This part sits on a motor shaft and swings a mixer's carrier, 235 g with its load, round with a throw of 1.75 mm, at up to 3,500 rpm, without passing any downward push to the motor. Heights count from the motor's mounting face: the 5 mm shaft ends at 13 mm and has a flat, 2 mm from its axis, over the top 8 mm; the motor's pilot rises to 2 mm in a 22.1 mm opening of a plate that ends at 6 mm, above which a radius of 19 mm is free; and the carrier's bearing, with a 6 mm bore, lies from 22 to 27 mm. A counterweight 5 mm thick is seated at 15.5 mm, opposite the throw, by two M3 screws 5.5 mm behind the axis and 6.5 mm to either side, and 3,000 parts are needed a year.

Nearly everything here is round, so I turn it from free-cutting steel bar; the pin follows in soft jaws offset by 1.75 mm. The finished part is blackened.

- *Hub:* 13 mm across. It reaches down into the plate's opening, where the 23 mm body would not fit, and stops 1 mm above the pilot. The shaft is held over 10 mm.
- *Body:* 23 mm across, which leaves 1.5 mm of wall outside the M3 threads. Its 8.5 mm of height also takes an M4 set screw that bears on the shaft's flat.
- *Collar:* 8.5 mm across and 6 mm long. It carries the pin past the counterweight and ends 0.5 mm below the bearing, so a push on the carrier does not reach the motor.
- *Pin:* 5.98 mm, so the bearing slips on.

The loaded carrier pulls with 0.235 x 366² x 0.00175 = 55 N. At the collar's root, 9 mm below the bearing's middle, that is 55 x 9/60 = 8 MPa.

The model, in CadQuery:

```python
"""Eccentric. z = 0 is the hub's lower end, 3 mm above the motor's mounting face; the constants ending in _Z count from the bench, 48 mm below that face."""

import cadquery as cq

THROW = 1.75
CARRIER_Z = 70
BORE = 6
RACE_W = 5
SHOULDER_D = 8.5
BOND = 0.02
CLIP_D = 4
CLIP_GROOVE = 0.75
PIN_END = 2
SHAFT_D = 5
ECCENTRIC_D, ECCENTRIC_Z, HUB_D, HUB_L, SHAFT_BORE_L, SET_SCREW_Z = 23, 51, 13, 4, 10.5, 58.5
WEIGHT_Z = 63.5
WEIGHT_HOLES = [(-6.5, -5.5), (6.5, -5.5)]


def pin_profile(shoulder, length, play, clip=True):
    """Radius and height of a crank pin from its web: shoulder, bearing seat and, if clipped, a groove."""
    r, seat = (BORE - play) / 2, shoulder + length
    groove = [(r, seat), (CLIP_D / 2, seat), (CLIP_D / 2, seat + CLIP_GROOVE), (r, seat + CLIP_GROOVE)] if clip else []
    end = seat + PIN_END * clip
    return [(SHOULDER_D / 2, 0), (SHOULDER_D / 2, shoulder), (r, shoulder), *groove, (r, end - 0.3), (r - 0.3, end)]


DRIVE_PIN = pin_profile(CARRIER_Z - WEIGHT_Z - 0.5, RACE_W + 0.5, BOND, clip=False)  # free along its axis, so that the motor takes no thrust


def crank_pin(profile):
    return (
        cq.Workplane("XZ")
        .polyline([(0, 0), *profile, (0, profile[-1][1])])
        .close()
        .revolve(360, (0, 0, 0), (0, 1, 0))
    )


high = WEIGHT_Z - ECCENTRIC_Z
shaft_bore = cq.Workplane("XY").circle(SHAFT_D / 2 + 0.01).extrude(SHAFT_BORE_L)
set_screw = cq.Workplane("XZ", origin=(0, 0, SET_SCREW_Z - ECCENTRIC_Z)).circle(2).extrude(-ECCENTRIC_D)
weight_holes = cq.Workplane("XY").pushPoints(WEIGHT_HOLES).circle(1.5).extrude(high)

eccentric = (
    cq.Workplane("XY")
    .circle(HUB_D / 2)
    .extrude(HUB_L)
    .union(cq.Workplane("XY", origin=(0, 0, HUB_L)).circle(ECCENTRIC_D / 2).extrude(high - HUB_L))
    .union(crank_pin(DRIVE_PIN).translate((0, THROW, high)))
    .cut(shaft_bore)
    .cut(set_screw)
    .cut(weight_holes)
)

result = eccentric
```
